Two hands turn this part to drive a flaring tool through a ratchet, with up to 100 N on each side at about 50 mm radius. It runs between a Ø33 mm collar below and a Ø29 mm flange above, 14.3 mm apart; heights are from the collar's shoulder. Each has a Ø26.4 mm journal, 2.5 mm high, reaching into the part. Between them a pawl, 5.3 to 11.1 mm up, swings an 80° nose out of a Ø23.4 mm core to 13 mm radius, and must find a new hold at least every 15°. A Ø24 mm knob above the flange, up to 24.5 mm high, has to stay within reach of the fingers. The tool's case allows 140 mm across. It gets knocked about in vans, and 4,000 are made a year.

I make hub and wings as one drop forging in 42CrMo4, which takes drops and can be hardened for the teeth. The dies part through the middle of the wings, with 5° draft. The wings span 119 mm, are 8 mm thick and have an open loop to save weight.

The hub is Ø33 × 14 mm, which leaves 0.3 mm end play. Thirty-six gaps give 10° steps. They run from Ø24 to Ø26 mm with 40° flanks, to fit the pawl's nose, and leave 3.5 mm of hub outside them.

Plain lands, Ø26.6 × 2.7 mm, at both ends run on the journals, so the teeth don't have to centre the hub. As the lands are wider than the teeth, a broach can run right through. Above the hub the wing roots are cut back at 30° to clear the flange and leave the knob free. A raised double arrow marks the hub; paint finishes it.

The model, in CadQuery:

```python
"""Handle."""

from math import cos, pi, radians, sin, tan
import cadquery as cq

FORGE_DRAFT = 5  # drop forged, not investment cast
HUB_D = 33
HUB_H = 14
SIGN_X, SIGN_Z, SIGN_RISE = 7, 4, 0.6  # raised double arrow
WING = [(10, 1, 0), (44, 8.5, 8), (50.5, 5, 3.5), (60.5, 26, 5), (54, 31.5, 5), (29, 18, 30), (10, 17, 0)]
LOOP = [(19.5, 7, 2.5), (44, 12.5, 10), (49, 10.5, 1), (55.5, 26, 1.2), (30, 13.8, 35), (19.5, 13, 2.5)]
WING_Y = 4
WING_EDGE = 1.5
HUB_STOCK, ROOT_TOP, ROOT_SLOPE = 2.5, 19.5, 30  # the hub as forged; the wings rise from its milled top
TEETH, TOOTH_TIP_D, TOOTH_ROOT_D, TOOTH_FLANK = 36, 24, 26, 40
LAND_D = 26.6
LAND_H = 2.7


def rod(d, z0, z1):
    """A cylinder from z0 to z1."""
    return cq.Workplane("XY", origin=(0, 0, z0)).circle(d / 2).extrude(z1 - z0)


def outline(corners):
    """A face through corners (x, y, radius)."""
    points = [c[:2] for c in corners]
    sketch = cq.Sketch().polygon(points + points[:1])
    for x, y, r in corners:
        if r:
            sketch = sketch.vertices(cq.NearestToPointSelector((x, y, 0))).fillet(r).reset()
    return sketch


def tooth_points():
    root, tip = TOOTH_ROOT_D / 2, TOOTH_TIP_D / 2
    width = 0.1 + (root - tip) * tan(radians(TOOTH_FLANK))
    gap = [(tip, -width), (root, -0.1), (root, 0.1), (tip, width)]
    turns = [2 * pi * k / TEETH for k in range(TEETH)]
    return [(x * cos(a) - y * sin(a), x * sin(a) + y * cos(a)) for a in turns for x, y in gap]


def handle_forging():
    """Parted through the wings, with stock over the hub; the stock under it is already cut off at z = 0."""
    hub = (
        cq.Workplane("XZ", origin=(0, 0, (ROOT_TOP - HUB_STOCK) / 2))
        .rect(2 * HUB_D, ROOT_TOP + HUB_STOCK)
        .extrude(HUB_D, taper=FORGE_DRAFT)
        .intersect(rod(HUB_D, -HUB_H, 2 * HUB_H))
    )

    tip, neck = SIGN_X + 2.6, SIGN_X - 2.6 / 2  # equilateral arrowheads about SIGN_X
    head_z = 2.6 * sin(radians(60))
    arrow = (
        cq.Workplane("XZ", origin=(0, 0, SIGN_Z))
        .polyline([
            (-tip, 0), (-neck, -head_z), (-neck, -0.7), (neck, -0.7), (neck, -head_z),
            (tip, 0), (neck, head_z), (neck, 0.7), (-neck, 0.7), (-neck, head_z),
        ])
        .close()
        .extrude(HUB_D)
        .intersect(rod(HUB_D + 2 * SIGN_RISE, 0, HUB_H))
    )

    # a web in the loop is punched out with the flash
    loop = cq.Workplane("XZ").placeSketch(outline(LOOP)).extrude(WING_Y, taper=-FORGE_DRAFT)
    wing = (
        cq.Workplane("XZ")
        .placeSketch(outline(WING))
        .extrude(WING_Y, taper=FORGE_DRAFT)
        .cut(loop)
        .faces("<Y")
        .edges()
        .fillet(WING_EDGE)
    )

    # the seam between wing and hub, without its ends on the parting plane
    seam = cq.selectors.BoxSelector(
        (HUB_D / 2 - 1.5, -WING_Y - 0.5, 0), (HUB_D / 2 + 0.5, -0.1, ROOT_TOP - 1)
    )
    quarter = cq.Workplane("XY").box(100, 100, 100, centered=(False, True, False))
    return (
        hub.union(wing)
        .edges(seam)
        .fillet(2)
        .intersect(quarter)
        .mirror("XZ", union=True)
        .mirror("YZ", union=True)
        .union(arrow)
    )


root_cone = cq.Solid.makeCone(
    HUB_D / 2 + 0.1,
    HUB_D / 2 + 0.1 + HUB_H * tan(radians(ROOT_SLOPE)),
    HUB_H,
    pnt=cq.Vector(0, 0, HUB_H),
)
teeth = cq.Workplane("XY").polyline(tooth_points()).close().extrude(HUB_H)

handle = handle_forging().cut(cq.Workplane(obj=root_cone)).cut(teeth)
for z in (0, HUB_H - LAND_H):
    handle = handle.cut(rod(LAND_D, z, z + LAND_H))

result = handle
```
